- Job: stiffen the joint between a robot's pedestal column and its foot plate, on the column's left and right.
- Column: steel tube, 140 mm square. Foot: steel plate, 12 mm thick, reaching 120 mm beyond each of these two column faces. They meet at a right angle; take that corner as the datum.
- The column's own weld bead runs along the corner.
- One part stands on each side, 50 mm off the column's middle. The nearest foot screw is 100 mm out from the column and 55 mm to the side, under a 32 mm washer.
- Load: a tipping moment of 1.2 kN m on the column, to either side.
- Dry indoor use.
- 50 a year.

A flat triangle, welded to column and foot, is the shortest path between them. I cut it by laser from 8 mm S235, which welds readily to the steel tube and foot; it is coated with the finished pedestal.

It runs 80 mm out and 85 mm up, inside the foot's 120 mm. If the whole moment went through the two outer ends, 140 + 2 × 80 = 300 mm apart, each would carry 1,200 / 0.3 = 4 kN. At the column that bends a section 75 high and 8 thick with 320 N m, or 43 MPa, so 8 mm is ample.

The inner corner is cut off by 10 × 10 mm, so that the part sits down over the column's weld bead. Both tips end in a blunt edge 6 mm wide, because a sharp tip would melt away under the torch.

The model, in CadQuery:

```python
"""Gusset."""

import cadquery as cq

GUSSET = (80, 85)
GUSSET_THICK = 8

(long, high), toe, relief = GUSSET, 6, 10
result = (
    cq.Workplane("XY")
    .polyline([(relief, 0), (long, 0), (long, toe), (toe, high), (0, high), (0, relief)])
    .close()
    .extrude(GUSSET_THICK)
)
```
